Two curved door leaves of a delivery robot swing about the same vertical axis. At the bottom and again at the top, a fixed stub on a 3 mm steel plate carries one arm of each leaf, so we need 6,000 stubs a year.

The plate has a reamed 10 mm hole on the axis. Each arm brings a ball bearing, 8 mm bore, 16 mm outside, 5 mm wide. Measured from the plate's face, the first bearing sits at 4 to 9 mm and the second at 11 to 16 mm, with a loose ring between their inner races. There is free space for a screw head above and a nut behind the plate.

A blocked leaf can load each bearing with 110 N sideways. Drinks may drip on it. The inner races must not turn on the stub.

A stub that stands on a thin plate needs a broad foot, so this one has a flange 20 mm across and 2.5 mm thick. Under it a 9.9 mm pilot, 2.5 mm long, centres it in the plate without reaching through.

A 10.4 mm shoulder lifts the first bearing to 4 mm, and touches only its inner race. The journal is 7.99 mm across, an easy slide fit. It is 11.8 mm long, while bearings and ring add up to 12. A washer on top therefore clamps the races before it meets the stub, and they can't creep.

A 5.3 mm bore takes one M5 screw, which holds stack, stub and plate together. Its nut is only 8 mm across flats and would slip into the plate's 10 mm hole, leaving the stub loose, so a heavy M5 washer, 15 mm across and 2 mm thick, must go between nut and plate. With both leaves blocked, the journal's root bends by 110 × (9.5 + 2.5) = 1.3 N m, or 33 MPa.

I turn it from 303 stainless, which cuts freely and stands drips.

The part in FreeCAD (millimetres):

```python
"""Door pivot. Carries two bearings; its pilot stands in a 10 mm hole of the plate"""

import FreeCAD as App
import Part
from FreeCAD import Vector

JOURNAL_D, JOURNAL_L, PIVOT_SHOULDER, PIVOT_FOOT, PIVOT_BORE = 7.99, 11.8, (10.4, 4), (20, 2.5), 5.3


def turned(profile):
    """Revolves (radius, z) corners about z."""
    points = [Vector(r, 0, z) for r, z in profile]
    section = Part.Face(Part.makePolygon(points + points[:1]))
    return section.revolve(Vector(0, 0, 0), Vector(0, 0, 1), 360)


PIVOT_PROFILE = [(JOURNAL_D / 2 - 0.4, PIVOT_SHOULDER[1] + JOURNAL_L), (JOURNAL_D / 2, PIVOT_SHOULDER[1] + JOURNAL_L - 0.4),
                 (JOURNAL_D / 2, PIVOT_SHOULDER[1]), (PIVOT_SHOULDER[0] / 2, PIVOT_SHOULDER[1]),
                 (PIVOT_SHOULDER[0] / 2, PIVOT_FOOT[1]), (PIVOT_FOOT[0] / 2, PIVOT_FOOT[1]), (PIVOT_FOOT[0] / 2, 0),
                 (4.95, 0), (4.95, -2.1), (4.55, -2.5)]

pivot = turned([(PIVOT_BORE / 2, PIVOT_PROFILE[0][1]), *PIVOT_PROFILE, (PIVOT_BORE / 2, PIVOT_PROFILE[-1][1])])

result = pivot
Part.show(result)
```
